Along the top and bottom edges of a painted drawer front runs a raised border. This part is the long piece; short ones of the same section close the ends, and the corners should show no end grain.

The panel it frames is 643.5 x 180 mm and 15 mm thick. The finished front is 655.5 x 192 mm. Measured from the panel's back, the border's highest point must come level with the case posts at 26 mm, and its own back must be flush with the panel, since it meets the case rails when the drawer shuts. The bail handles sweep to within 55 mm of the long outer edges, so stay out of that area.

A child may put 267 N on the upper edge. The look is traditional, with soft shadow lines under white paint. Quantity: 16,000 a year.

Pine machines cleanly and takes paint, and one moulder profile can serve all four sides. The section is 22 mm wide and 26 mm deep, far from the handles.

A rebate wraps the panel: 6 mm of wood covers its edge for the full 15 mm, and 16 mm laps over its face. That gives 31 mm of glue width in two directions, and a load on the upper edge presses the strip onto the panel instead of peeling it off.

From a 3 mm flat at the outer edge, the face slopes down and runs through a cove of 10 mm radius onto a step 4.5 mm high. The step's inner edge is rounded to 1.5 mm. These give the soft shadow lines.

The strip is 655.5 mm long on its outer edge and mitred at 45° at both ends, which hides the end grain.

The part in CadQuery (millimetres):

```python
"""Wide moulding."""

import cadquery as cq

CASE_W = 1420
POST = 50
INNER = CASE_W / 2 - POST
SETBACK = 26
GAP = 3
SLAB_T = 15
LIPPING = 6
MOULDING_W, MOULDING_LIP, MOULDING_SLOPE, BEAD_H = 22, 3, 13, 4.5
BEAD_R, COVE_R = 1.5, 10
MOULDING = [(0, 0), (LIPPING, 0), (LIPPING, SLAB_T), (MOULDING_W, SLAB_T),
            (MOULDING_W, SLAB_T + BEAD_H, BEAD_R), (MOULDING_SLOPE, SLAB_T + BEAD_H, COVE_R),
            (MOULDING_LIP, SETBACK), (0, SETBACK)]


def moulded(section, length):
    """A length of a moulded section along x; a third number rounds that corner."""
    strip = (
        cq.Workplane("YZ")
        .polyline([corner[:2] for corner in section])
        .close()
        .extrude(length / 2, both=True)
    )
    for y, z, r in (corner for corner in section if len(corner) == 3):
        strip = strip.edges("|X").edges(cq.selectors.NearestToPointSelector((0, y, z))).fillet(r)
    return strip


length = INNER - 1.5 * GAP

# plan of the moulding, mitred at both ends
mitred = (
    cq.Workplane("XY")
    .polyline([(-length / 2, 0), (length / 2, 0),
               (length / 2 - MOULDING_W, MOULDING_W), (-length / 2 + MOULDING_W, MOULDING_W)])
    .close()
    .extrude(SETBACK)
)

result = moulded(MOULDING, length).intersect(mitred)
```
